At the front of a robot's gripper a worm runs in a 17 mm bore, and this part closes that bore and carries a small camera below it. Positions are from the worm's axis. The palm's flat front face is 23.5 mm wide and reaches 16.5 mm above and below the axis. The outer ring of the worm's front bearing, with a shim ring of 11 × 17 mm on it, ends level with that face, and a full grip pushes it forward with 600 N. The camera weighs 10 g, has a back of 26 × 12 mm centred 27 mm below the axis, and has M3 threads 8 mm to each side; its 1.5 mm lead leaves from the middle of the back. The gripper's links swing past 17 to 20 mm above and below the axis; when it is closed, they come to 8 mm from the middle within the first 3 mm in front of that face. The gripper is used in rain. Output is 200 a year.

Everything here lies in one plane, so a flat plate does it: 3 mm 5052 sheet, cut by laser and anodised, with no bending and no tool.

Two M3 screws, 11.5 mm above and below the axis, hold it to the palm. Each takes half of the 600 N. The shim presses on a ring of about 7 mm mean radius, so the bending moment across the middle is 300 × (11.5 − 4.5) = 2.1 Nm. The plate is 23 mm wide there, which gives 61 MPa, well within 5052.

Because the cap bears straight on the shim, the shim's thickness sets the play of the worm's bearings. A bare joint between cap and palm would let rain creep into the front bearing, and a gasket would lift the cap off the shim. So the shim is chosen with the cap on dry. Then the palm's face, wiped free of grease, gets a thin film of elastic silicone sealant round the bore and round each screw, with none on the shim, and the cap is screwed down to metal while the film is wet. Some goes under the screws' heads too, since only about 1 mm of face parts their holes from the bore. The silicone is a neutral-curing one, because the acid that the common kind gives off would rust the bearing.

A full grip bows the cap off the face by 300 × 7 × (3 × 23² − 4 × 7²) / (24 × 70,000 × 52) = 0.03 mm, which could tear so thin a film. The bead that squeezes out along the cap's edge is therefore left on: it is thick enough to stretch that far. Whoever takes the cap off cleans both faces and lays a new film.

Below the bore the plate narrows to a 10 mm neck, which stays 3 mm clear of the closed links on each side, and widens again to 26 × 12 mm behind the camera, 1 mm below them. There it has two 3.4 mm holes for the camera's screws and a 4 mm hole for its lead.

CAD program (build123d, mm):

```python
"""Palm cap. Closes the worm's bore over a shim that takes the play out of its bearings, and carries the camera under the palm."""

from build123d import *

CLEARANCE = {2: 2.4, 2.5: 2.9, 3: 3.4, 4: 4.5, 5: 5.5, 6: 6.6}
PALM_CAP_SCREWS = ((0, 11.5), (0, -11.5))
PALM_CAMERA_Z = -27


def both_sides(*half):
    """The corners of an outline that is symmetric about x = 0, from those of its right half."""
    return [*half, *((-x, *rest) for x, *rest in reversed(half) if x)]


def outline(*corners):
    """A polygon through corners (x, y) or (x, y, radius)."""
    with BuildSketch() as sketch:
        Polygon(*(c[:2] for c in corners), align=None)
        for x, y, radius in (c for c in corners if len(c) > 2 and c[2] > 0):
            fillet(sketch.vertices().sort_by_distance((x, y, 0))[0], radius)
    return sketch.sketch


def discs(points, d):
    with BuildSketch() as sketch:
        with Locations(*points):
            Circle(d / 2)
    return sketch.sketch


AXES = {"X": Vector(1, 0, 0), "Y": Vector(0, 1, 0), "Z": Vector(0, 0, 1)}


def plane_at(axis, a):
    return {"X": Plane.YZ.offset(a), "Y": Plane.XZ.offset(-a), "Z": Plane.XY.offset(a)}[axis]


def pad(sketch, a, b, axis="Z", mode=Mode.ADD):
    extrude(plane_at(axis, a) * sketch, amount=abs(b - a), dir=AXES[axis] * (1 if b > a else -1), mode=mode)


def pocket(sketch, a, b, axis="Z"):
    pad(sketch, a, b, axis, Mode.SUBTRACT)


def holes(points, d, a, b, axis="Z"):
    pocket(discs(points, d), a, b, axis)


def mirrored(point):
    return [point, (-point[0], point[1])]


# Fitted on a wet film of neutral-curing silicone and screwed down to metal; the bead along its edge stays on
with BuildPart() as cap:
    pad(outline(*both_sides((13, PALM_CAMERA_Z - 6, 2), (13, PALM_CAMERA_Z + 6, 2), (5, PALM_CAMERA_Z + 6, 1), (5, -15, 2), (11.5, -6, 4),
                            (11.5, 6, 4), (5, 16, 3))), 0, 3)
    holes([(0, PALM_CAMERA_Z)], 4, 0, 3)
    holes([*PALM_CAP_SCREWS, *mirrored((8, PALM_CAMERA_Z))], CLEARANCE[3], 0, 3)

result = cap.part
```
